- Carries an idler gear in the gear train of a robot's wrist. Each robot has two, so 300 are made a year.
- Datum: the floor of the gear room.
- Seat: a bore 40 mm wide and 5 deep in the floor, with an M10 thread in its middle.
- Bearing: double row, bore 25, width 20.6. Its inner ring starts 25 mm above the floor and must be clamped. A washer 30 mm wide and 2.5 thick lies on it, under the screw's head.
- The gear turns round the pin. Its hub starts 22 mm above the floor and has a 46 mm bore up to the bearing.
- Load: two teeth meshes push the same way, 2.1 kN together at the motor's peak, centred 44 mm above the floor. It reverses.
- The gear room is an oil bath.

The pin is a short post that must stand square, because any tilt goes straight into the tooth contact. A spigot of 39.96 mm, 4.5 long, centres it in the floor. A 48 mm flange, 6 thick, gives it a broad foot and stays 16 mm below the turning hub.

Above the flange it is 32 mm thick, which passes through the gear's hub and forms the bearing's shoulder at 25 mm. The seat is 25 mm, bored through at 11 for one M10 screw. Through the washer, as its own head is only 16 mm wide, that screw clamps bearing and pin together: the seat is 20.4 mm long and ends 0.2 short of the ring.

At the shoulder, 2.1 kN on a 19 mm lever bends the hollow section with only 27 MPa. The pin is turned from 42CrMo4 bar, and its bearing seat is ground.

CAD program (OpenSCAD, mm):

```openscad
// Idler pin.

$fn = 96;

M10_CLEARANCE = 11;
FIT = 0.04;
LEFT_TRAY = 170;
GEAR_5_Y = 204;
IDLER_BEARING = [25, 52, 20.6];

IDLER_SEAT = -9;
IDLER_SHOULDER = GEAR_5_Y + IDLER_SEAT - LEFT_TRAY;

start = -4.5;
top = IDLER_SHOULDER + IDLER_BEARING[2] - 0.2;
edge = 0.5;

spigot_r = (40 - FIT) / 2;
flange_r = 48 / 2;
flange_top = 6;
body_r = 32 / 2;
seat_r = IDLER_BEARING[0] / 2;
bore_r = M10_CLEARANCE / 2;

// The half section: radius along x, height along y.
module half_section() {
    polygon([
        // spigot
        [spigot_r - edge, start],
        [spigot_r, start + edge],
        [spigot_r, 0],
        // flange
        [flange_r - edge, 0],
        [flange_r, edge],
        [flange_r, flange_top - edge],
        [flange_r - edge, flange_top],
        // body up to the bearing's shoulder
        [body_r, flange_top],
        [body_r, IDLER_SHOULDER - edge],
        [body_r - edge, IDLER_SHOULDER],
        // bearing seat
        [seat_r, IDLER_SHOULDER],
        [seat_r, top - edge],
        [seat_r - edge, top],
        // bore
        [bore_r + edge, top],
        [bore_r, top - edge],
        [bore_r, start + edge],
        [bore_r + edge, start]
    ]);
}

module idler_pin() {
    rotate_extrude() half_section();
}

idler_pin();
```
